A robot's forearm is an aluminium casting clamped on the elbow shaft. This ring carries it at the right height above the lower elbow bearing. Heights count from the bearing's upper face.

- Shaft: 25 mm.
- Below: the inner ring of a taper roller bearing 32005, small end up. Its cage stands out by up to 3 mm, so what bears on the inner ring may be at most 30 mm across there.
- Above: a steel shim, 25 × 35 × 1 mm, starting at 10 mm. The forearm rests on the shim; its own hole is 30 mm.
- A seal lip for 32 mm runs on the ring between 3 and 7 mm; the seal's holder ends at 7 mm.
- Axial squeeze from the shaft's end screw: up to about 15 kN.
- The elbow turns at up to 225°/s, in grease.

Quantity: 1,200 a year.

The seal asks for 32 mm outside, but that is too small to carry the forearm. The casting's hole is 30 mm, so behind the shim only a ring from 30 to 31.4 mm would be backed: 67.5 mm², or 222 MPa on cast aluminium. I give the top a flange of 38 mm, wider than the shim. Now the whole ring from 30 to 35 mm is backed, and 15 kN makes 59 MPa.

The flange is 1.5 mm thick. It starts 8.5 mm up and so clears the seal's holder by 1.5 mm.

The foot is narrower. At 32 mm right down to the bearing it would be 2 mm wider than the cage allows, and could rub on it, so the lowest 3 mm are turned down to 30 mm. That leaves 212 mm² of steel, in which 15 kN makes 71 MPa, and it bears that easily. The edge of the step is rounded by 0.6 mm, so that the seal's lip slides over it unhurt. The round ends 3.6 mm up, and the lip touches the ring at about 4 mm.

Everything is round, so it is turned from free-cutting bar, bored 25.1 mm to slide on the shaft, and blackened. I leave it soft: the lip passes at only 63 mm/s, in grease. If tests show a groove, this is the ring to harden.

The model, in CadQuery:

```python
"""Root spacer. Over the elbow's lower bearing; the thin seal runs on it."""

import cadquery as cq

LOWER_BEARING = (25, 47, 15)
SPACER_ELBOW = 10
SPACER_D = 32
SPACER_FLANGE = (38, 1.5)
SPACER_FOOT = (30, 3)  # clears the bearing's cage
LIP_ROUND = 0.6  # the seal's lip slides over this edge


def round_bar(d, z0, z1):
    return cq.Workplane("XY", origin=(0, 0, z0)).circle(d / 2).extrude(z1 - z0)


length = SPACER_ELBOW

spacer = (
    round_bar(SPACER_D, SPACER_FOOT[1], length)
    .faces("<Z")
    .edges()
    .fillet(LIP_ROUND)
    .union(round_bar(SPACER_FOOT[0], 0, SPACER_FOOT[1]))
    .union(round_bar(SPACER_FLANGE[0], length - SPACER_FLANGE[1], length))
    .faces(">Z")
    .workplane(origin=(0, 0, length))
    .hole(LOWER_BEARING[0] + 0.1)
)

result = spacer.faces("<Z or >Z").edges().chamfer(0.3)
```
